A bench machine that feeds screws has a mains-powered lower box with four upright panels. This part is its floor. x runs from the middle, y back from the front panel's outer face, z up from the floor's underside.
- Panels' inner faces: x = ±88.5, y = 1.5 and 232.5. Their M3 screws sit at z = 8: front and rear at x = ±61, sides at y = 50 and 197.
- At both ends the front panel turns in, back to y = 13.
- Power supply, 0.34 kg, y = 83.5 to 212.5. M3 threads in its underside: x = -3.5 and 73.5, y = 95.5 and 200.5.
- Drip shield: M3 threads at (-24, 92) and (-24, 202).
- Four rubber feet, 20 mm across, with M4 screws from below. The machine weighs 110 N.
- M4 earth stud at (72, 50).
- 1,200 a year, used indoors.

The floor must take screws on four sides, stand on feet and belong to an earthed enclosure. A tray of 2 mm DC01, laser-cut, bent and powder-coated, does all three and needs no dies at 1,200 a year. The earth stud's spot stays bare.

The flanges are 14 mm high. A clinch nut 6.3 mm across at z = 8 then sits on flat metal, 0.85 mm above the inner bend and 2.85 mm below the rim. Its 4.2 mm hole starts only 1.9 mm above the bend, though, and it takes about two thicknesses, 4 mm, to keep a hole round in bending. So the eight flange holes must be laser-cut at 3 mm and drilled out to 4.2 mm after bending. The corners are left open, so nothing needs welding, and the side flanges start at y = 16, 3 mm behind the front panel's turned-in edges.

The feet stand at x = ±62, y = 17 and 221. There the rear nuts clear the power supply by 4.5 mm. If all 110 N pressed midway between front and rear feet, the floor alone would see 110 x 204 / 4 / (169 x 2² / 6) = 50 MPa, which DC01 carries.

Supply and shield have their own threads, so they get plain 3.4 mm holes.

CAD program (OpenSCAD, mm):

```openscad
// Base.

$fn = 96;

// clearance holes
CLEAR_3 = 3.4;
CLEAR_4 = 4.5;
CLINCH_3 = 4.2;
CLINCH_4 = 5.4;
BOX_H = 97;
BOX_W = 180;
DEPTH = 234;
SHEET = 1.5;  // panels
TRAY = 2;     // this floor
BOX_IN = BOX_W / 2 - SHEET;
BASE_RIM = 14;
// how far the trays' flanges run
RIM_X = 83;
RIM_Y = [16, 226];
BASE_SCREW_Z = -89;
BASE_SCREW_X = [-61, 61];
SIDE_SCREW_Y = [50, 197];
FEET = [for (x = [-62, 62], y = [17, DEPTH - 13]) [x, y]];
SUPPLY_AT = [35, 148];
SHIELD_X = [-31, -15, 10];
SHIELD_Y = [82, 212];
SHIELD_SCREWS = [for (y = [SHIELD_Y[0] + 10, SHIELD_Y[1] - 10]) [SHIELD_X[0] + 7, y]];
BASE_EARTH_AT = [72, 50];
POWER_SUPPLY_ENCLOSED_HOLES = [[-52.5, -38.5], [-52.5, 38.5], [52.5, -38.5], [52.5, 38.5]];  // threads in the supply's underside, from its middle: along and across it
eps = 0.01;

// A rectangle standing on y = 0, with its two lower corners rounded.
module trough(width, height, radius) {
    hull() {
        for (side = [-1, 1])
            translate([side * (width / 2 - radius), radius])
                circle(radius);
        translate([-width / 2, radius])
            square([width, height - radius]);
    }
}

// Bent sheet with a flange at each end, its outer face on y = 0.
module folded(width, rim, t) {
    difference() {
        trough(width, rim, 2 * t);
        translate([0, t])
            trough(width - 2 * t, rim, t);
    }
}

// Holes through the sheet that lies on z = 0.
module drill(points, d) {
    for (p = points)
        translate([p[0], p[1], -eps])
            cylinder(d = d, h = TRAY + 2 * eps);
}

// A sheet with four flanges, its outer face on z = 0; rim is the flanges' free edge.
module tray(rim, screw_x, screw_z) {
    difference() {
        union() {
            translate([0, RIM_Y[1], 0])
                rotate([90, 0, 0])
                    linear_extrude(RIM_Y[1] - RIM_Y[0])
                        folded(2 * BOX_IN, rim, TRAY);
            translate([-RIM_X, DEPTH / 2, 0])
                rotate([90, 0, 90])
                    linear_extrude(2 * RIM_X)
                        folded(DEPTH - 2 * SHEET, rim, TRAY);
        }
        // front and rear flanges
        for (x = screw_x)
            translate([x, 0, screw_z])
                rotate([-90, 0, 0])
                    cylinder(d = CLINCH_3, h = DEPTH);
        // side flanges
        for (y = SIDE_SCREW_Y)
            translate([-BOX_W / 2, y, screw_z])
                rotate([0, 90, 0])
                    cylinder(d = CLINCH_3, h = BOX_W);
    }
}

difference() {
    tray(BASE_RIM, BASE_SCREW_X, BASE_SCREW_Z + BOX_H);
    drill(FEET, CLINCH_4);
    drill([for (h = POWER_SUPPLY_ENCLOSED_HOLES) SUPPLY_AT + [h[1], h[0]]], CLEAR_3);
    drill([BASE_EARTH_AT], CLEAR_4);
    drill(SHIELD_SCREWS, CLEAR_3);
}
```
